At the tail of a router spindle's shaft, a nut must clamp the encoder wheel and rear bearings against 870 N of preload and also let a fitter trim the balance of the finished spindle through a window in its side. Taking the encoder wheel's clamped face as zero and measuring rearward, the shaft's M40x1.5 thread runs from 2 to 11 mm, the wheel's toothed rim overhangs the first 3 mm with a 57 mm bore, a fixed sensor crosses behind the shaft from 12.5 mm, and the window shows everything from the wheel's face to 27 mm. The shaft reaches 26,000 rpm; 300 spindles are built a year, with one such nut in each.

The window exposes the nut, and it turns well away from the front bearings, so it doubles as the rear balancing plane. Twelve radial M3 threads, one every 30°, take small set screws where weight is missing. A screw of 0.15 g at 26 mm radius pulls outward with 0.00015 × 2,723² × 0.026 = 29 N, which its thread holds easily.

The threads sit 7 mm from the front face, clear of the encoder wheel's rim. With 56 mm outside and 40 mm inside there are 8 mm of wall, so the 5.5 mm drillings stop before the shaft's thread.

Four 4 mm holes in the rear face take a pin spanner. They are turned 15° from the radial threads, which leaves about 2.7 mm of metal between them.

The nut is turned from 42CrMo4 and its clamping face ground, so that it does not bend the shaft as it tightens. It is 11 mm long, ending flush with the shaft and 1.5 mm before the sensor.

The model, in FreeCAD:

```python
"""Rear lock nut."""

import FreeCAD as App
import Part
from FreeCAD import Vector
from math import cos, radians, sin

REAR_BORE = 40
REAR_NUT_D = 56
REAR_NUT_L = 11
FORE = Vector(0, 0, -1)


def polar(r, angle, z=0):
    return Vector(r * cos(radians(angle)), r * sin(radians(angle)), z)


def circle(r, count, z, start=0):
    return [polar(r, start + 360 * k / count, z) for k in range(count)]


def tapped(along, place, d, pitch, length):
    return [Part.makeCylinder((d - pitch) / 2, length + 3 * pitch, place, along),
            Part.makeCylinder(d / 2, length, place, along)]


nut = Part.makeCylinder(REAR_NUT_D / 2, REAR_NUT_L)
nut = nut.makeChamfer(0.5, [e for e in nut.Edges if isinstance(e.Curve, Part.Circle)])
nut = nut.cut(Part.makeCylinder(REAR_BORE / 2, REAR_NUT_L + 2, Vector(0, 0, -1)))

holes = [Part.makeCylinder(4 / 2, 4, place, FORE) for place in circle(24, 4, REAR_NUT_L, 15)]
for a in range(0, 360, 30):
    holes += tapped(polar(-1, a), polar(REAR_NUT_D / 2, a, 7), 3, 0.5, 4)

result = nut.cut(holes).removeSplitter()
Part.show(result)
```
